Bottom wall of a welded cantilever box, 450 deep. x is from the pivot axis, y from the boom's centreline.

- Welded neighbours: root plate at x = 120, a thicker nose floor that begins at x = 2130, and side walls with inner faces at y = ±164.
- The bending moment is 20 kN m at the root and falls towards the tip; this wall is in compression.
- An air hose of 12 runs below the floor in an open-topped channel. The channel is 54 wide inside, centred on y = 80, from x = 430 to 2180.
- The hose slopes down through the floor at about x = 560 and up again at about x = 2010. It must not be bent sharply.
- Shop air with dust and oil mist; 120 a year.

A plain plate does this job: 2010 x 328, laser-cut from S355 and welded on all four sides.

The 20 kN m over a depth of about 444 is at most 45 kN of compression. In 6 mm plate, with 30 of the width lost to a slot, that is 45,000 / (298 x 6) = 25 MPa. Buckling is the other risk in a thin wall under compression. A strip 328 wide and 6 thick, held along both edges, buckles only at about 250 MPa, so it needs no stiffeners of its own.

The hose passes through two slots of 150 x 30, centred at x = 570 and 2025 over the channel. They lie along the boom, which lets the hose slant through in an easy curve and costs the least of the loaded width. Their corners are rounded by 8.

The model, in OpenSCAD:

```openscad
// Boom floor.

$fn = 96;

BOOM_W = 340;
BOOM_T = 6;
ROOT_X = 100;
ROOT_T = 20;
BOOM_IN = BOOM_W / 2 - BOOM_T;
FLOOR_X = 2130;
DUCT_Y = 80;
DUCT_SLOT = [150, 30];
DUCT_SLOT_XS = [570, 2025];
BOX_X = ROOT_X + ROOT_T;
eps = 0.01;

module window(size, points, radius = 8) {
    for (p = points)
        translate(p)
            offset(r = radius)
                square([size.x - 2 * radius, size.y - 2 * radius], center = true);
}

module panel(x0, x1, y0, y1) {
    translate([x0, y0])
        square([x1 - x0, y1 - y0]);
}

module boom_floor() {
    difference() {
        linear_extrude(height = BOOM_T)
            panel(BOX_X, FLOOR_X, -BOOM_IN, BOOM_IN);
        translate([0, 0, -eps])
            linear_extrude(height = BOOM_T + 2 * eps)
                window(DUCT_SLOT, [for (x = DUCT_SLOT_XS) [x, DUCT_Y]]);
    }
}

boom_floor();
```
